- Closes a lock's keyway against dust while the key is out, and gives way to a straight push of the key.
- Datum: lock axis and the plug's front face; x right, y up; mm.
- Pocket under the front cap: 1.6 deep, y −6.4 to 5.6, x −3.9 to 1.15. The cap's wall, 7.25 from the axis, cuts off its lower left corner.
- Slot to close: 2.4 wide, y −6.2 to 4.9.
- Spring: 1.5 across, at y 0.84, pushes to the right from a seat at x −6.6.
- Key: fills x −1 to 1. Its tip is only 0.5 thick, at x 0.5 to 1, and bevelled 30° on the left.
- The cap is hollowed to the right of the slot; its sheet there reaches 1.1 behind the plug's face.
- It is seen through the slot and slides in grease.
- 50,000 a year.

The key moves inward and the shutter must move sideways, so one long edge is a ramp. It leans 35 degrees off the key's way, a little more than the 30-degree bevel, so the thin tip meets the slope and drives the shutter left.

The plate is 2.8 x 11.8 x 1.5 mm. At rest it reaches x 1.15 and covers the slot's full length. Pushed 2.25 mm to the pocket's far wall, it stands 0.1 mm clear of the blade. The ramp leaves a land of 0.2 mm at the bottom, where a knife edge would not fill or last. 

Zinc die casting forms the ramp directly, with no grinding of a piece this small. The gate sits on the hidden left side, away from the spring, and is trimmed flush, as the key leaves only 0.1 mm between that side and the pocket's wall. Satin chrome finishes the face seen through the slot.

CAD program (CadQuery, mm):

```python
"""Shutter. Slides left as the key's bevelled tip comes down its ramp.

The origin is the middle of its back, with z toward the front; at rest it lies
at x -0.25, y -0.4 from the lock axis and 1.55 behind the plug's front face.
"""

import math

import cadquery as cq

DRAFT = 1  # degrees, on cast and moulded walls
SHUTTER_W = 2.8
SHUTTER_L = 11.8
SHUTTER_T = 1.5
SHUTTER_RAMP, SHUTTER_LAND = 35, 0.2  # degrees off the key's way, more than the 30 of the key's bevel, so that its tip meets the slope; mm of upright edge below the ramp

outline = (
    cq.Sketch()
    .rect(SHUTTER_W, SHUTTER_L)
    .vertices("<X")
    .fillet(0.75)
    .reset()
    .vertices(">X")
    .fillet(0.3)
    .reset()
)

ramp = (
    cq.Workplane("XZ")
    .moveTo(SHUTTER_W / 2, SHUTTER_LAND)
    .line(0, SHUTTER_T)
    .line(-SHUTTER_T * math.tan(math.radians(SHUTTER_RAMP)), 0)
    .close()
    .extrude(SHUTTER_L, both=True)
)

shutter = cq.Workplane("XY").placeSketch(outline).extrude(SHUTTER_T, taper=DRAFT).cut(ramp)

result = shutter
```
